Both cameras of the crawler are to be built up on one base at the bench, then set on the deck as a unit. All screws come from below. Datum: the cameras' centre line, y = 0 at the hull's middle, tail at +y.

Above: a 50 mm wide camera box from y = −38 to 2, with M3 threads at (±10, −20.5), and two housing arches with M3 threads at (±19.7, 26.5) and (±19.7, 62.5).

Below: the deck, which can be recessed by up to 3.5 mm. Its M3 screws come up at (±14.25, −72) and (±19.5, 41). M3 studs stand 2 mm out of the recess's floor at (16, ±32). Cables rise through a 26 × 8 slot, R3.5, at y = 40; leave a 2 mm ledge round it for a foam plug.

The tail box starts at y = 72. People will lift the 2.5 kg crawler by its cameras. 100 a year.

Everything here is a hole pattern, so the shoe is a flat plate, lasered from 3 mm 6061-T6. Threads and countersinks follow in a jig.

It is 50 mm wide, like the box it carries, and runs from y = −74.8 to 72. That takes in the foremost deck screws and stops at the tail box. The two pairs of deck screws are 113 mm apart, a long base against 25 N of lifting.

Three millimetres give an M3 thread six turns. They also take the six countersinks on the underside: each is 1.7 mm deep and leaves 1.3 mm under the head, so the shoe lies flat in its recess.

The cable opening is 30 × 12 mm, the deck's slot plus its 2 mm ledge. Two 4 mm holes clear the studs.

The model, in OpenSCAD:

```openscad
// Camera shoe. Carries both cameras; underside on z = 0.

$fn = 96;

CLEAR = 3.4;  // clearance hole, M3
SINK_D = 6.8;  // countersink for ISO 10642 M3
// cable way; the shoe's is wider by the ledge
WAY_W = 26;
WAY_L = 8;
WAY_R = 3.5;
WAY_Y = 40;
WAY_LEDGE = 2;
CAMERA_X = 9;
BOX = 50;
BOX_FRONT = -38;
HOUSING_REAR = 72;
SHOE_T = 3;
SHOE_FRONT = -74.8;
SHOE_R = 4.5;
SHOE_SCREW_PAIRS = [[28.5, -72], [39, 41]];  // span and place
SIDE_SCREW_BACK = 17.5;
FOOT_SCREW_SPAN = 20;
ARCH_W = 46.8;
ARCH_T = 15;
ARCH_GAP_W = 32;
ARCH_LEG = (ARCH_W + ARCH_GAP_W) / 4;
FACE_T = 2;  // rear camera plate
ARCH_YS = [26.5, HOUSING_REAR - FACE_T - ARCH_T / 2];
BOARD_HOLES = [for (x = [-25, 25], y = [-32, 32]) [x, y]];
STUD_HOLE_D = 4;
SHOE_L = HOUSING_REAR - SHOE_FRONT;
SHOE_Y = (HOUSING_REAR + SHOE_FRONT) / 2;
SHOE_SCREWS = [for (p = SHOE_SCREW_PAIRS, s = [-1, 1]) [CAMERA_X + s * p[0] / 2, p[1]]];
FOOT_SCREWS = concat(
    [for (s = [-1, 1]) [s * FOOT_SCREW_SPAN / 2, BOX_FRONT + SIDE_SCREW_BACK]],
    [for (y = ARCH_YS, s = [-1, 1]) [s * ARCH_LEG, y]]
);
eps = 0.01;

module rounded_rectangle(w, l, r) {
    offset(r = r)
        square([w - 2 * r, l - 2 * r], center = true);
}

module way_outline(grown = 0) {
    rounded_rectangle(WAY_W + 2 * grown, WAY_L + 2 * grown, WAY_R + grown);
}

// 90 degree countersink, open at z = 0
module countersunk_hole() {
    translate([0, 0, -eps]) {
        cylinder(d = CLEAR, h = SHOE_T + 2 * eps);
        cylinder(r1 = SINK_D / 2 + eps, r2 = CLEAR / 2, h = (SINK_D - CLEAR) / 2 + eps);
    }
}

module shoe() {
    difference() {
        linear_extrude(SHOE_T)
            difference() {
                translate([0, SHOE_Y])
                    rounded_rectangle(BOX, SHOE_L, SHOE_R);
                translate([0, WAY_Y])
                    way_outline(WAY_LEDGE);
                translate([-CAMERA_X, 0]) {
                    for (p = BOARD_HOLES)
                        if (p[0] > 0)  // room for the standoffs' studs
                            translate(p)
                                circle(d = STUD_HOLE_D);
                    for (p = SHOE_SCREWS)
                        translate(p)
                            circle(d = 3);
                }
            }
        for (p = FOOT_SCREWS)
            translate([p[0], p[1], 0])
                countersunk_hole();
    }
}

shoe();
```
